A small robot arm stands on a counter. Its hollow base column holds a controller board and two braking resistors, and needs a floor that carries both and closes it from below. Datum: centre of the underside, z up.

- The column's foot is 107 mm across outside and 71.6 mm inside, and clamps the floor against the counter.
- Four M5 counter screws pass on a 97 mm circle, at 45° to the axes.
- The column has M2 threads at (0, −46), (46, 0) and (−46, 0).
- The controller is 70 mm across, with four M3 screw points on a 58 mm circle at 45°. Its underside lies at z = 14.
- The resistors have 3.6 mm screw holes at (−15, ±9). Each gives off about 150 W in short bursts.
- Nothing may stand proud of the underside. The floor may be 2 mm thick at most.
- 200 a year.

The floor is clamped flat between column and counter, so it needs little strength of its own. It has to spread heat, hold posts and stay flush below. I laser-cut it from 1.52 mm 5052-H32 and anodise it black. The aluminium spreads the heat of the resistors' bursts and passes it on to the column.

At 105 mm across it stays 1 mm inside the foot's edge. The M5 screws sit so near that edge that round holes would leave only about 1 mm of metal, so I cut open slots 5.5 mm wide.

Four 4.2 mm holes take clinched standoffs for the controller, and two 3 mm holes take clinched studs for the resistors. Clinching leaves no heads below, and the sheet is soft enough for it. The three M2 holes are countersunk from the underside. The sinks are 1.05 mm deep, which leaves about 0.5 mm of straight hole.

CAD program (build123d, mm):

```python
"""Base floor."""

import math
from types import SimpleNamespace as Sizes
from build123d import *

PITCH = {2: 0.4, 2.5: 0.45, 3: 0.5, 4: 0.7, 5: 0.8, 8: 1, 12: 1, 16: 1}
TAP_DRILL = {2: 1.6, 2.5: 2.05, 3: 2.5, 4: 3.3, 5: 4.2, 8: 7, 12: 11, 16: 15}
CLEAR = {2: 2.4, 2.5: 2.9, 3: 3.4, 4: 4.5, 5: 5.5}
SUNK_HEAD = 2.24  # ISO 10642 head, in thread diameters
POSTS = (45, 135, 225, 315)
FLOOR, FLOOR_D = 1.52, 105
FOOT_CIRCLE = 97
FOOT_SCREW = (5, 20)
FOOT_ANGLES = (45, 135, 225, 315)
CONTROLLER_CIRCLE = 58
STANDOFF = (4.2, 14)
RESISTOR_STUD = (3, 10)
RESISTORS = [(-15, 9), (-15, -9)]
FLOOR_SCREWS = [(0, -46), (46, 0), (-46, 0)]


def bevelled(points):
    """A closed outline; a third number on a point chamfers that corner."""
    out = []
    for before, here, after in zip([points[-1], *points], points, [*points[1:], points[0]]):
        for other in (before, after) if len(here) > 2 else (here,):
            share = here[2] / math.dist(here[:2], other[:2]) if len(here) > 2 else 0
            out.append((here[0] + (other[0] - here[0]) * share, here[1] + (other[1] - here[1]) * share))
    return out


def half_section(points, plane=Plane.XZ):
    """The sketch of a turned shape from its (radius, z) corners."""
    return plane * Face(Wire.make_polygon(bevelled(points)))


def polar(radius, angle, z=0):
    return radius * math.cos(math.radians(angle)), radius * math.sin(math.radians(angle)), z


def mouth(at, out):
    """Where a hole starts or a screw bears; its z points out of the work."""
    return Plane(origin=at, z_dir=out).location


def holes(places, d, depth, tap=False, through=True, sink=0, bore=None, ream=False):
    """One pattern of holes. tap: d is the thread; sink: a countersink's diameter; bore: a counterbore's diameter and depth."""
    return Sizes(places=list(places), d=d, depth=depth, tap=tap, through=through, sink=sink, bore=bore, ream=ream)


def sunk(places, thread, depth):
    return holes(places, CLEAR[thread], depth, sink=round(SUNK_HEAD * thread + 0.02, 2))


def drilled_depth(pattern):
    """A blind thread's drill goes on past the tap."""
    return round(pattern.depth + 1.7 * PITCH[pattern.d], 1) if pattern.tap and not pattern.through else pattern.depth


def drill(*patterns):
    """Cuts patterns of holes in the part being built."""
    for p in patterns:
        side = [(0, 0.6), (p.d / 2, 0.6), (p.d / 2, -p.depth), (0, -p.depth)]
        if p.sink:
            side[:2] = [(0, 1.5), (p.sink / 2 + 1.5, 1.5), (p.d / 2, (p.d - p.sink) / 2)]
        if p.bore:
            side[1:2] = [(p.bore[0] / 2, 0.6), (p.bore[0] / 2, -p.bore[1]), (p.d / 2, -p.bore[1])]
        if p.tap and not p.through:
            side[-1:] = [(TAP_DRILL[p.d] / 2, -p.depth), (TAP_DRILL[p.d] / 2, -drilled_depth(p)), (0, -drilled_depth(p) - 0.3 * TAP_DRILL[p.d])]
        with Locations(*p.places):
            add(Solid.revolve(half_section(side), 360, Axis.Z), mode=Mode.SUBTRACT)


def base_floor_outline():
    with BuildSketch() as outline:
        Circle(FLOOR_D / 2)
        with PolarLocations(FOOT_CIRCLE / 2 + 3, len(FOOT_ANGLES), FOOT_ANGLES[0]):  # open slots for the foot screws
            SlotCenterToCenter(6, CLEAR[FOOT_SCREW[0]], mode=Mode.SUBTRACT)
        with Locations(*[polar(CONTROLLER_CIRCLE / 2, a)[:2] for a in POSTS]):
            Circle(STANDOFF[0] / 2, mode=Mode.SUBTRACT)
        with Locations(*RESISTORS):
            Circle(RESISTOR_STUD[0] / 2, mode=Mode.SUBTRACT)
    return outline.sketch


def base_floor_holes():
    return [sunk([mouth((x, y, 0), (0, 0, -1)) for x, y in FLOOR_SCREWS], 2, FLOOR)]


with BuildPart() as floor:
    extrude(base_floor_outline(), FLOOR)
    drill(*base_floor_holes())

result = floor.part
```
